- 100,000 a year: the roof of a small folding quadcopter. It closes four arm hinges, holds the arms open or folded, and carries the power button. Datum: ground z 0, centreline x 0, tail toward +y; mm.
- The lower half meets at z 17. Its 3.8 hinge bosses at x ±21.8, y ±26.8 end at z 18.9 and take 1.7 screws with 3.2 heads.
- Each arm's ring ends at z 18.65. Its 7.9 cam, z 13.8 to 14.6, has three notches 0.4 deep with 35° flanks: one opposite the arm, and one 105° to either side of it. An open arm points outward, 30° toward the nose or the tail, and folds 105° in along the body. About 1 N at 21.1 from the axis should free it.
- Switch top: (0, −1.5, 22.7); 1.6 N, 0.2 travel.
- Circuit board top: z 20.2; edges at x ±13.4; 2.4 holes at x ±10.6, y −2 let pins through.
- Battery from the tail: x ±12.4, top z 17.25, with a rib 0.9 higher at x 3.5.
- Camera in the nose: 18 wide, top z 18.6. Lamps, 3 diameter: x ±12.6, z 18.3.
- Load: 15 N upward at an arm's end.

The roof has to be a cover, four springs and a button at once, so it is one ABS injection moulding with a 1.1 mm roof.

A finger hangs in each lug and presses on the arm's cam. It tapers from 6 × 1.05 mm at the root to 2.6 × 0.9 mm at the tip, so that it bends evenly over its length. It is moulded 0.2 mm too far in, and that preload takes up the hinge's play. Its 35° flanks match the notch.

A thrust face of 5.3 mm at z 18.7 closes each hinge. The screw head sits in a recess above it, on 0.8 mm of plastic over the boss.

The button is a tongue of the roof, freed by a horseshoe slot 1.15 mm wide. A 1.6 mm pin under it stops 0.1 mm above the switch, so the switch is not pressed at rest.

Two ribs and two pins end 0.1 mm above the battery and keep it down. A groove at the tail passes the battery's rib.

CAD program (CadQuery, mm):

```python
"""Upper shell."""

import math
import cadquery as cq

WALL, ROOF_WALL = 1.0, 1.1
DRAFT = 1.0
RIB_DRAFT = 0.6
SHUT_OFF = 3  # the lean of a window's edges, where the mould's halves shut on each other
PLAY = 0.1
HINGE_X, HINGE_Y = 21.8, 26.8
SPREAD = 30  # an open arm against the cross axis
NOSE_Y, TAIL_Y = -41, 37
WAIST = 14.8
BROW, CHEEK, TEMPLE, SHOULDER, NECK = (10, -39.7), (14.4, -35.6), (17.6, -30.7), (18.5, -14.5), (WAIST, -9)
HIP = [(WAIST, 17.5), (19.2, 25), (19, 29), (16.5, 32.3), (11.5, 35.6)]
SEAM = 17
ROOF_Z, ROOF_Y, ROOF_R = 26.7, 3, 390
CROWN, FACET = (10.3, -0.3), (21, -2.8)  # across, and below the ridge
REBATE = [(9.4, 0), (12, -1.2), (13, -3), (21, -3.8)]
REBATE_START = [(9, -1.6), (21, -17.6)]
TAIL_SLOPE = [(31.6, 26.2), (38.2, 21)]
ROOF_BEVEL = 0.8
BUTTON_D, BUTTON_SLOT, BUTTON_NECK, BUTTON_ROOT = 7.5, 1.15, 3.0, 4.8  # the slot is wide enough for a steel blade
BUTTON_PIN_Y, BUTTON_PIN_D, BUTTON_GAP = -1.5, 1.6, 0.1  # a press of 0.3 with 3.5 N strains the tongue by 0.7 %
BELLY_Z = 5
FLOOR = BELLY_Z + WALL
BAY_END = 32.4  # the belly stops here, and the battery's end closes the tail
GUIDE_Y = (-7, 3, 14)  # the lower half carries the flight board here; ribs of this half press on it at the last two
KEEPER_X, KEEPER_Y, HEADROOM = 9.5, 25.5, 0.1  # two ribs under the roof keep the battery down at the tail
LUG_R, LUG_REACH, LUG_SPLAY = 5.3, 12, 20
LUG_EAVE = 20.3
LUG_Z1 = 21.8
LUG_CAP_R = 2.3
MOUTH_Z1, MOUTH_END = 18.7, -6.8  # the arm's opening: its top, and its end toward the body
RECESS_D, SCREW_SEAT = 3.35, MOUTH_Z1 + WALL
PIVOT_D, THRUST_D = 3.8, 5.3
RING_Z = 13.8
CAM_D = 7.9
CAM_H = 0.8
DETENT_DEPTH, DETENT_PRELOAD, DETENT_FLANK = 0.3, 0.2, 35  # about 1 N at the pod folds the arm; the finger is drawn unbent, by its preload into the notch
FINGER_TIP, FINGER_ROOT, FINGER_Z = (2.6, 0.9), (6, 1.05), LUG_Z1 - ROOF_WALL  # width and thickness; it tapers, so that it bends evenly
ARM_W, ARM_EAVE, ARM_RIDGE, RIDGE_W = 5.6, 16.1, 19.6, 1.2
CAMERA_W = 18
CAMERA_DEPTH = 5.8
HOOD_TOP = 18.6
CAMERA_BACK = NOSE_Y + CAMERA_DEPTH
CAMERA_BAY, BROW_Z = CAMERA_W / 2 + 0.25, 20.2
LAMP_X, LAMP_Y, LAMP_Z = 12.6, -33, 18.3  # the back of its flange
LAMP_D = 3
PACK_W = 24.8
BAY = PACK_W / 2 + 0.2
CELL_T = 8
TAPE = (16, 30, 0.5)
SWELL = 0.1 * CELL_T  # free room over the cell
TRAY_FLOOR = FLOOR + WALL
CELL_Z = TRAY_FLOOR + TAPE[2]
TRAY_TOP = CELL_Z + CELL_T + SWELL
PACK_TOP = TRAY_TOP + 0.95
PACK_KEY_X, PACK_KEY_W, PACK_KEY_H = 3.5, 1, 0.9  # a rib on the lid passes a groove in the tail, and only the right way up
BOARD_T = 0.8
FLIGHT_Z = 19.4
FLIGHT_TOP = FLIGHT_Z + BOARD_T
HOLDER = (10.6, -2)
HOLDER_D = 2
SWITCH_H = 2.5
PIVOT_SCREW = (1.7, 6, 3.2, 1.4)


def polar(r, angle):
    return r * math.cos(math.radians(angle)), r * math.sin(math.radians(angle))


def left(point):
    return -point[0], point[1]


def beyond(a, b):
    """The line from a to b, drawn on to twice its length."""
    return 2 * b[0] - a[0], 2 * b[1] - a[1]


def both_halves(points):
    return [*points, *((-x, y) for x, y in reversed(points))]


def polygon(points, inset=0.0, plane="XY", origin=(0, 0, 0)):
    outline = cq.Workplane(plane, origin=origin).polyline(points).close()
    return outline.offset2D(-inset, "intersection") if inset else outline


def rectangle(x0, x1, y0, y1):
    return [(x0, y0), (x1, y0), (x1, y1), (x0, y1)]


def prism(points, z0, z1, angle=DRAFT, inset=0.0):
    """The outline drawn from z0 to z1, narrowing on the way by the draft."""
    return polygon(points, inset, origin=(0, 0, z0)).extrude(z1 - z0, taper=angle)


def pin(x, y, tip_d, z0, z1, angle=RIB_DRAFT):
    """A round post or core pin from its root at z0 to its tip at z1."""
    height = abs(z1 - z0)
    root_r = tip_d / 2 + height * math.tan(math.radians(angle))
    return cq.Workplane(obj=cq.Solid.makeCone(root_r, tip_d / 2, height, cq.Vector(x, y, z0), cq.Vector(0, 0, z1 - z0)))


def turn(shape, angle):
    return shape.rotate((0, 0, 0), (0, 0, 1), angle)


def pair(shape):
    """A feature of the right side, and its mirror image."""
    return shape.mirror("YZ", union=True)


def at_hinges(shape):
    """A feature drawn about one hinge (x along the open arm, y toward the waist), at all four."""
    front = turn(shape, -SPREAD).translate((HINGE_X, -HINGE_Y, 0))
    return pair(front).mirror("XZ", union=True)


def roof_height(y):
    return ROOF_Z - (y - ROOF_Y) ** 2 / (2 * ROOF_R)


def bowed(a, b, c, inset):
    """All that lies inside a drafted wall which bows through three points."""
    arc = cq.Edge.makeThreePointArc(cq.Vector(*a), cq.Vector(*b), cq.Vector(*c))
    centre, radius = arc.arcCenter(), arc.radius() - inset
    foot = SEAM - inset
    height = ROOF_Z + 1 - foot
    top_r = radius - height * math.tan(math.radians(DRAFT))
    return cq.Workplane(obj=cq.Solid.makeCone(radius, top_r, height, cq.Vector(centre.x, centre.y, foot), cq.Vector(0, 0, 1)))


def body(inset=0.0):
    """Head, waist and hips, up past the roof."""
    foot, top = SEAM - inset, ROOF_Z + 1
    cheek = bowed(BROW, CHEEK, TEMPLE, inset)
    head = (
        prism(both_halves([beyond(SHOULDER, TEMPLE), SHOULDER, beyond(SHOULDER, NECK)]), foot, top, DRAFT, inset)
        .intersect(bowed(left(BROW), (0, NOSE_Y), BROW, inset))
        .intersect(cheek)
        .intersect(cheek.mirror("YZ"))
    )
    waist = prism(rectangle(-WAIST, WAIST, SHOULDER[1], HIP[1][1]), foot, top, DRAFT, inset)
    hips = (
        prism(both_halves([beyond(HIP[1], HIP[0]), *HIP[1:], beyond(HIP[-2], HIP[-1])]), foot, top, DRAFT, inset)
        .intersect(bowed(HIP[-1], (0, TAIL_Y), left(HIP[-1]), inset))
    )
    return head.union(waist).union(hips)


def lug(inset=0.0, radius=0.0):
    """A round end about the hinge, with two straight flanks that run into the body."""
    foot, eave, top = SEAM - inset, LUG_EAVE - 0.6 * inset, LUG_Z1 - inset
    foot_r = LUG_R - inset
    eave_r = foot_r - (eave - foot) * math.tan(math.radians(DRAFT))
    cap_r = eave_r - (LUG_R - LUG_CAP_R - 0.8 * inset)
    half = [(0, foot), (foot_r, foot), (eave_r, eave), (cap_r, top), (0, top)]
    reach, short_reach = LUG_REACH + inset, LUG_REACH - 3 + inset
    x, y = polar(short_reach, LUG_SPLAY)
    shape = (
        turn(polygon(half, plane="XZ").revolve(180 - LUG_SPLAY, (0, 0), (0, 1)), LUG_SPLAY - 90)
        .union(turn(polygon(half, plane="XZ").extrude(-reach), 90))
        .union(turn(polygon(half, plane="XZ").extrude(short_reach), LUG_SPLAY - 90))
        .union(prism([(0, 0), (-reach, 0), (-x, -y)], foot, top, 0))
    )
    if radius:
        shape = shape.edges().filter(lambda edge: abs(edge.Center().z - eave) < 0.01).fillet(radius)
    return shape


def arched(section):
    """A section (x, height over the ridge) run along the arch of the roof."""
    hub_z = ROOF_Z - ROOF_R
    return section.revolve(16, (0, -ROOF_R), (1, -ROOF_R)).rotate((0, ROOF_Y, hub_z), (1, ROOF_Y, hub_z), -8)


def end_radius(corner, y):
    """The radius in plan of the nose or the tail."""
    return (corner[0] ** 2 + (corner[1] - y) ** 2) / (2 * abs(corner[1] - y))


def tail_slope(inset):
    radius = end_radius(HIP[-1], TAIL_Y)
    section = [(y - TAIL_Y + radius, z) for y, z in (*TAIL_SLOPE, (42, 21), (42, 30), (TAIL_SLOPE[0][0], 30))]
    return polygon(section, -inset, "XZ", (0, TAIL_Y - radius, 0)).revolve(360, (0, 0), (0, 1))


def brow_bevel(inset):
    """Breaks the roof's edge over the camera."""
    z, radius = roof_height(NOSE_Y), end_radius(BROW, NOSE_Y)
    section = [(radius + 0.5, z - ROOF_BEVEL - 0.6), (radius + 0.5, z + 1), (radius - ROOF_BEVEL - 1.1, z + 1)]
    ring = polygon(section, -inset, "XZ", (0, NOSE_Y + radius, 0)).revolve(360, (0, 0), (0, 1))
    return ring.intersect(prism(rectangle(-14, 14, -45, -35), BROW_Z, ROOF_Z + 1, 0))


def temple_facet(inset):
    """Straightens the roof's edge over a lamp."""
    z = roof_height(CHEEK[1]) - 1.3
    section = [(-1.45, z + 3), (0.95, z - 3), (4, z - 3), (4, z + 3)]
    angle = math.degrees(math.atan2(BROW[0] - TEMPLE[0], TEMPLE[1] - BROW[1]))
    return turn(polygon(section, -inset, "XZ", (0, -3, 0)).extrude(-18), angle).translate((*BROW, 0))


def upper_skin(inset=0.0, radius=0.0):
    """radius rounds the corners between walls and roof."""
    ridge = (0, ROOF_Y, ROOF_Z)
    crown = (CROWN[0], CROWN[1] - inset)
    roof = (
        cq.Workplane("XZ", origin=ridge)
        .moveTo(*left(crown))
        .threePointArc((0, -inset), crown)
        .polyline(both_halves([(FACET[0], FACET[1] - inset), (FACET[0], -14)]), includeCurrent=True)
        .close()
    )
    rebate = arched(polygon([*REBATE, (REBATE[-1][0], 1), (REBATE[0][0], 1)], -inset, "XZ", ridge))
    rebate = rebate.intersect(
        prism([*REBATE_START, (REBATE_START[1][0] + 3, 45), (REBATE_START[0][0] - 3, 45)], ROOF_Z, LUG_EAVE - 2, 12, -inset)
    )
    skin = (
        body(inset)
        .intersect(arched(roof))
        .cut(tail_slope(inset))
        .cut(pair(rebate))
        .cut(brow_bevel(inset))
        .cut(pair(temple_facet(inset)))
    )
    if radius:
        skin = (
            skin.faces()
            .filter(lambda face: abs(face.normalAt().z) < 0.1)
            .edges()
            .filter(lambda edge: edge.BoundingBox().zmin > SEAM and edge.Center().y > TEMPLE[1] and edge.Length() > 3)
            .fillet(radius)
        )
    return skin.union(at_hinges(lug(inset, radius)))


def mouth():
    """The lug's opening, in this half from the seam to MOUTH_Z1. Its closed side stands just clear of the open arm, which the lower half stops."""
    half = ARM_W / 2
    flank = lambda height: -0.05 - half + (half - RIDGE_W / 2) * (height - ARM_EAVE) / (ARM_RIDGE - ARM_EAVE)
    section = [(flank(SEAM), SEAM), (flank(MOUTH_Z1), MOUTH_Z1), (LUG_R + 1, MOUTH_Z1), (LUG_R + 1, SEAM)]
    opening = polygon(section, plane="YZ", origin=(-10, 0, 0)).extrude(20)
    return opening.intersect(prism(rectangle(MOUTH_END, 8, -4, LUG_R + 0.2), SEAM, MOUTH_Z1 + 1, SHUT_OFF))


def camera_window():
    """In the upper shell's nose, under the brow."""
    return prism(rectangle(-CAMERA_BAY, CAMERA_BAY, NOSE_Y - 1, CAMERA_BACK), SEAM, BROW_Z, SHUT_OFF)


def lamp_arch():
    """In the upper shell, over the right lamp."""
    r = LAMP_D / 2 + PLAY
    return (
        cq.Workplane("XZ", origin=(0, NOSE_Y, 0))
        .moveTo(LAMP_X - r, LAMP_Z)
        .threePointArc((LAMP_X, LAMP_Z + r), (LAMP_X + r, LAMP_Z))
        .lineTo(LAMP_X + r, LAMP_Z - 2)
        .lineTo(LAMP_X - r, LAMP_Z - 2)
        .close()
        .extrude(-(LAMP_Y + 0.6 - NOSE_Y))
    )


def wedge(z, nose, width, thickness):
    """A blunt wedge that points at the pivot, with its nose at that radius."""
    flank = 0.6
    half = [(-nose, width / 2 - flank / math.tan(math.radians(DETENT_FLANK))), (-nose - flank, width / 2), (-nose - thickness, width / 2)]
    points = [*half, *((u, -v) for u, v in reversed(half))]
    return cq.Wire.makePolygon([cq.Vector(u, v, z) for u, v in points], close=True)


def detent_finger():
    """Hangs from the lug's roof; a lead-in at its tip eases it onto the cam."""
    nose, (width, thickness) = CAM_D / 2 - DETENT_DEPTH - DETENT_PRELOAD, FINGER_TIP
    sections = [
        wedge(RING_Z - 0.35, nose + 0.25, width - 0.1, thickness - 0.26),
        wedge(RING_Z, nose, width, thickness),
        wedge(RING_Z + CAM_H, nose, width, thickness),
        wedge(FINGER_Z, nose - 0.07, *FINGER_ROOT),
        wedge(LUG_Z1, nose - 0.07, *FINGER_ROOT),
    ]
    return cq.Workplane(obj=cq.Solid.makeLoft(sections, True))


def screw_recesses():
    return at_hinges(pin(0, 0, RECESS_D, LUG_Z1 + 0.2, SCREW_SEAT, DRAFT))


def button_slot():
    z0, z1 = ROOF_Z - 1.5, ROOF_Z + 0.5
    half = BUTTON_NECK / 2
    return (
        cq.Workplane(origin=(0, 0, z0))
        .circle(BUTTON_D / 2)
        .extrude(z1 - z0)
        .union(prism(rectangle(-half - BUTTON_SLOT, half + BUTTON_SLOT, 0, BUTTON_ROOT), z0, z1, 0))
        .cut(cq.Workplane(origin=(0, 0, z0)).circle(BUTTON_D / 2 - BUTTON_SLOT).extrude(z1 - z0))
        .cut(prism(rectangle(-half, half, 0.0, BUTTON_ROOT + 1), z0, z1, 0))
    )


def make_upper_shell():
    skin, room = upper_skin(), upper_skin(ROOF_WALL, ROOF_WALL / 2)  # inside corners of half the wall
    stock = upper_skin(WALL / 2)  # ribs and posts end inside the wall
    ceiling = PACK_TOP + HEADROOM
    keeper_growth = (ROOF_Z - ceiling) * math.tan(math.radians(RIB_DRAFT))
    inside = [
        at_hinges(pin(0, 0, THRUST_D, LUG_Z1, MOUTH_Z1)),
        at_hinges(detent_finger()),
        pair(pin(*HOLDER, HOLDER_D, ROOF_Z, ceiling + 0.4).union(pin(*HOLDER, HOLDER_D - 0.8, ceiling + 0.4, ceiling, 45))),  # keep the battery down and clock the flight board
        pair(prism(rectangle(KEEPER_X - 0.6, KEEPER_X + 0.6, KEEPER_Y, TAIL_Y), ROOF_Z, ceiling, RIB_DRAFT, -keeper_growth)),
        *(pair(prism(rectangle(BAY, WAIST, y - 0.5, y + 0.5), ROOF_Z - 3, FLIGHT_TOP)) for y in GUIDE_Y[1:]),  # pinch the board
        prism(rectangle(-7, 7, CAMERA_BACK - 1.25, CAMERA_BACK), ROOF_Z - 1, HOOD_TOP + 0.05),  # keeps the camera down
        pin(0, BUTTON_PIN_Y, BUTTON_PIN_D, ROOF_Z, FLIGHT_TOP + SWITCH_H + BUTTON_GAP),
    ]
    shell = (
        skin.cut(room)
        .cut(at_hinges(mouth()))
        .cut(camera_window())
        .cut(pair(lamp_arch()))
        .cut(pair(prism(rectangle(LAMP_X - 2, LAMP_X + 2.03, LAMP_Y - 1.1, LAMP_Y + 0.6), SEAM - 1, LAMP_Z + 2)))
        # the battery's way in, with the groove for its key
        .cut(prism(rectangle(-BAY - 0.15, BAY + 0.15, BAY_END, 45), SEAM - 1, ceiling))
        .cut(prism(rectangle(PACK_KEY_X - PACK_KEY_W, PACK_KEY_X + PACK_KEY_W, BAY_END, 45), SEAM - 1, ceiling + PACK_KEY_H + 0.2))
    )
    below = prism(rectangle(-30, 30, -45, 45), SEAM, 0, 0)
    limit = stock.union(below)
    for feature in inside:
        shell = shell.union(feature.intersect(limit))
    return (
        shell.cut(button_slot())
        .cut(screw_recesses())
        .cut(at_hinges(pin(0, 0, PIVOT_SCREW[0] + 0.2, MOUTH_Z1 - 1, SCREW_SEAT + 0.5)))
        .cut(at_hinges(pin(0, 0, PIVOT_D - 0.6, MOUTH_Z1 - 0.1, MOUTH_Z1 + 0.2, 45)))  # a cone seats the pivot's tip
    )


result = make_upper_shell()
```
